Between a 3 W foil heater and the quartz die of a microfluidic chip, something must spread the heat evenly so that the die stays at 30 °C, while a laser reads the die from above. Measured from the chip's centre, y rearward, the foil covers x ±17 and y -8 to 16, and the die x ±18.5 and y -21 to 16; both lie over a pocket of x ±18 and y -16 to 17, whose floor opens for a capillary in front of y -9. The pocket is 1.9 mm deep up to the die and also holds the 0.2 mm foil and, under it, 1 mm of foam that must be squeezed by 0.3 mm; foil and foam each have a 5 mm hole at x 0, y 2. The laser's line, 1.4 mm long, comes down at x 0, y 2 and must pass through to the pocket's black floor without stray reflections; yearly need: 300.

Heat has to spread sideways before it enters the quartz, which calls for a good conductor with a flat face. I use 5052 aluminium sheet, laser-cut and tumbled so that no burr holds the die off.

The height is given: 1.9 mm less 0.2 of foil and 0.7 of squeezed foam leaves 1 mm. Through that thickness 3 W cost only 3 x 0.001 / (138 x 0.0008) = 0.03 K. The dry joint to the quartz costs more: a mean air gap of 0.01 mm takes 3 x 0.00001 / (0.026 x 0.0008) = 1.4 K. At full power, while it warms up, the die's underside is thus a degree or so cooler than the heater. The drop shrinks with the power, so the heater's set point must allow only for what is left of it while the die is held at 30 °C.

The outline is the foil's, 34 x 24 mm, so all of the foil gives its heat to metal. Its front edge stays 1 mm behind the capillary's opening. The corners have a 3 mm radius.

A 5 mm hole at y 2 lets the laser's line through with 1.8 mm to spare at each end. Black anodising absorbs light that strays on to the plate.

The model, in FreeCAD:

```python
"""Heater plate."""

import FreeCAD as App
import Part
from FreeCAD import Vector

WINDOW_Y = 2
HEATER = (-17, 17, -8, 16)
HEATER_T = 1


def box(x0, x1, y0, y1, z0, z1, r=0):
    """A block between limits, its upright corners rounded by r."""
    block = Part.makeBox(x1 - x0, y1 - y0, z1 - z0, Vector(x0, y0, z0))
    if r:
        upright = [e for e in block.Edges
                   if e.BoundBox.XLength < 0.01 and e.BoundBox.YLength < 0.01]
        block = block.makeFillet(r, upright)
    return block


t = HEATER_T

layer = box(*HEATER, 0, t, r=3)
layer = layer.cut(Part.makeCylinder(5 / 2, t, Vector(0, WINDOW_Y, 0)))

result = layer
Part.show(result)
```
